This housing holds a vertical blade spindle in a mower deck. The yearly need is 600, two for each machine.

- Datum: the top of the deck, a 3 mm steel sheet that can be cut to suit.
- Two sealed bearings, 25 × 52 × 15 mm, have centres 29 mm below and 11 mm above the datum. A shaft collar 25 mm long separates their inner rings.
- The spindle runs at 3,600 rpm. Its belt pulls 1.1 kN, 37 mm above the datum.
- If a blade is lost, 3.7 kN rotates with the spindle, 71 mm below the datum.
- A 114 mm pulley turns above, its lower edge 25 mm over the deck.
- The bearings warm up in use, and their outer rings must not come loose.
- The unit must come out without cutting or grinding.

The outer rings must stay tight when warm, so I choose S235 steel, which grows with them. Aluminium would grow about twice as much. The part is turned and bored from both ends and zinc plated.

The body is 62 mm in diameter and 55 mm long, which leaves 5 mm of wall around each bearing. The seats are bored 0.016 mm under 52 mm for a press fit. The bore is plugged during plating, since 0.008 mm of zinc on the seats would double that grip. Their shoulders are 24.7 mm apart, 0.3 mm less than the shaft's collar, so clamping the inner rings does not load the balls.

A 6 mm flange, 99 mm in diameter, rests on the deck. Four 9 mm holes on an 82 mm circle take M8 screws, whose heads clear both the body and the pulley.

A lost blade tilts the housing with 3,700 × 0.071 = 263 Nm. The belt can add 1,100 × 0.037 = 41 Nm. If both line up with two opposite screws, 82 mm apart, one of them takes at most 304 / 0.082 = 3.7 kN.

CAD program (build123d, mm):

```python
"""Spindle housing. z = 0 is its middle, 9.1 mm below the top of the deck, and z points up; CUT_Z and DECK_Z are heights above the ground."""

import math
from functools import cache
from build123d import *

BLADE_T = 4
CLEAR = {3: 3.4, 4: 4.5, 5: 5.5, 6: 6.6, 8: 9, 10: 11, 12: 13, 16: 17.5}  # ISO 273 clearance holes
SEAT_GRIP = 0.016
END_FLOAT = 0.3  # a bore's shoulders lie closer than its shaft's, so that no clamp force goes through the balls
CUT_Z = 90
DECK_Z = 163
CARRIER_Z = CUT_Z + BLADE_T + 0.25
HUB_L = 32
SPINDLE_BEARING = (25, 52, 15)
SPINDLE_SPAN = 25
HOUSING_Z, HOUSING_L = CARRIER_Z + HUB_L, SPINDLE_SPAN + 2 * SPINDLE_BEARING[2]
HOUSING_D, HOUSING_BORE, HOUSING_FLANGE, HOUSING_FLANGE_T, HOUSING_PCD = 62, 46, 99, 6, 82  # steel, which grows with the bearings' rings


def polar(r, degrees, centre=(0, 0)):
    return centre[0] + r * math.cos(math.radians(degrees)), centre[1] + r * math.sin(math.radians(degrees))


def outline(points, r=0):
    """A flat face through (x, y) or (x, y, corner radius)."""
    face = Face(Wire.make_polygon([p[:2] for p in points]))
    for p in points:
        if radius := p[2] if len(p) > 2 else r:
            face = face.fillet_2d(radius, [min(face.vertices(), key=lambda v: math.dist((v.X, v.Y), p[:2]))])
    return face if face.normal_at().Z > 0 else -face


def holes(plane, points, d, depth=4, mode=Mode.SUBTRACT):
    """Round holes through the wall that lies within depth of the plane."""
    extrude([plane * Pos(*p) * Face(Wire.make_circle(d / 2)) for p in points], depth, both=True, mode=mode)


def turned(profile, mode=Mode.ADD):
    """Revolves (radius, z) or (radius, z, corner radius) about z."""
    revolve(Plane.XZ * outline(profile), Axis.Z, mode=mode)


def both_ends(half):
    """A profile that is symmetric about z = 0, from its upper half."""
    return [*half, *((p[0], -p[1], *p[2:]) for p in reversed(half))]


def bearing_bore(size, span, bore):
    """Upper half of the housing's bore, from the middle out: shoulder, seat and lead-in."""
    r, shoulder, end = (size[1] - SEAT_GRIP) / 2, (span - END_FLOAT) / 2, span / 2 + size[2]
    return [(bore / 2, shoulder), (r, shoulder), (r, end - 0.5), (r + 0.5, end)]


HOUSING_BOLTS = [polar(HOUSING_PCD / 2, 90 * k + 45) for k in range(4)]
HOUSING_SEAT = DECK_Z - HOUSING_Z - (HOUSING_L + END_FLOAT) / 2  # underside of the flange, from the housing's middle
HOUSING_OUTSIDE = [(HOUSING_D / 2 - 1, HOUSING_L / 2), (HOUSING_D / 2, HOUSING_L / 2 - 1), (HOUSING_D / 2, HOUSING_SEAT + HOUSING_FLANGE_T), (HOUSING_FLANGE / 2, HOUSING_SEAT + HOUSING_FLANGE_T),
                   (HOUSING_FLANGE / 2, HOUSING_SEAT), (HOUSING_D / 2, HOUSING_SEAT), (HOUSING_D / 2, 1 - HOUSING_L / 2), (HOUSING_D / 2 - 1, -HOUSING_L / 2)]


@cache
def make_spindle_housing():
    bore = bearing_bore(SPINDLE_BEARING, SPINDLE_SPAN, HOUSING_BORE)
    with BuildPart() as part:
        turned([*bore, *HOUSING_OUTSIDE, *both_ends(bore)[len(bore):]])
        holes(Plane.XY, HOUSING_BOLTS, CLEAR[8], HOUSING_L)
    return part.part


result = make_spindle_housing()
```
